- Frames the sockets and power switch at the back of a digital piano.
- It covers a notch in the 12 mm MDF rear panel: 176 mm wide, 38 mm high, open at the bottom. The panel may be recessed round the notch so that the plate lies flush.
- Datum: y from the notch's middle, toward the treble end; z up from the cabinet's underside.
- Pedal socket, 11 mm round nose: y = -63, z = 23.1.
- Headphones, 8.6 mm round opening: y = -35, z = 17.6.
- USB, opening 13 x 12 mm: y = 9, z = 20.1.
- Power inlet, opening 10 x 12 mm: y = 35, z = 20.1.
- Snap-in rocker switch: y = 71, z = 24. It needs a 19.4 x 13 mm cut-out in a panel 2 mm thick.
- The sockets sit on a circuit board, which takes the plugs' forces.
- 30,000 a year.

Five openings of different shapes in a thin plate, 30,000 times a year: that is a simple injection moulding. I use black ABS, which is tough enough for the switch's snap arms. The switch asks for a 2 mm panel, so the whole plate is 2 mm thick.

The plate measures 208 x 44 mm, which covers the notch by 16 mm at each end and 6 mm above. Its lower edge is flush with the cabinet's underside. Four 3.3 mm screw holes, 192 x 22 mm apart, fall in the wood beyond the notch's ends.

The pedal socket's nose gets an 11.4 mm hole, 0.2 mm of play all round, since the circuit board and the plate are located separately. The outer corners have 4 mm radii, so that a router can cut the matching recess.

The part in FreeCAD (millimetres):

```python
"""Socket plate. X runs from the cabinet's middle toward the treble end: the notch's middle, y = 0 in the brief, is at X = 262.
Y is the brief's z, up from the cabinet's underside. The outer face lies on Z = 0."""

import FreeCAD as App
import Part
from FreeCAD import Vector

BOTTOM_T = 9
PCB_T = 1.6
MAIN_AT = (33.5, 245)
SPACER_H = 4
MAIN_Z = BOTTOM_T + SPACER_H
POWER, USB, PHONES, PEDAL_JACK = (52, 5.5, 10), (26, 5.5, 13), (-18, 3, 8.6), (-46, 8.5, 11.4)
PLATE_Y, PLATE_L, PLATE_H, PLATE_T, PLATE_SCREWS = 262, 208, 44, 2, (192, 22)
ROCKER_AT = (333, 24)
CUTTER_R = 4


def block(x, y, length, height, radius=0):
    """Block of the plate's thickness, centred on x, y, with its upright edges rounded."""
    box = Part.makeBox(length, height, PLATE_T, Vector(x - length / 2, y - height / 2, 0))
    if radius:
        upright = [e for e in box.Edges if e.BoundBox.ZLength > PLATE_T / 2]
        box = box.makeFillet(radius, upright)
    return box


plate = block(PLATE_Y, PLATE_H / 2, PLATE_L, PLATE_H, CUTTER_R)

screw_holes = [
    Part.makeCylinder(
        3.3 / 2,
        PLATE_T,
        Vector(PLATE_Y + i * PLATE_SCREWS[0] / 2, PLATE_H / 2 + j * PLATE_SCREWS[1] / 2, 0),
    )
    for i in (-1, 1)
    for j in (-1, 1)
]
plate = plate.cut(screw_holes)

for socket in (POWER, USB, PHONES, PEDAL_JACK):
    x, y = MAIN_AT[1] + socket[0], MAIN_Z + PCB_T + socket[1]
    if socket in (POWER, USB):
        opening = block(x, y, socket[2], 12, 1)
    else:
        opening = Part.makeCylinder(socket[2] / 2, PLATE_T, Vector(x, y, 0))
    plate = plate.cut(opening)

# cut-out of a 21 x 15 rocker switch in a 2 mm panel
rocker = block(*ROCKER_AT, 19.4, 13)

result = plate.cut(rocker)
Part.show(result)
```
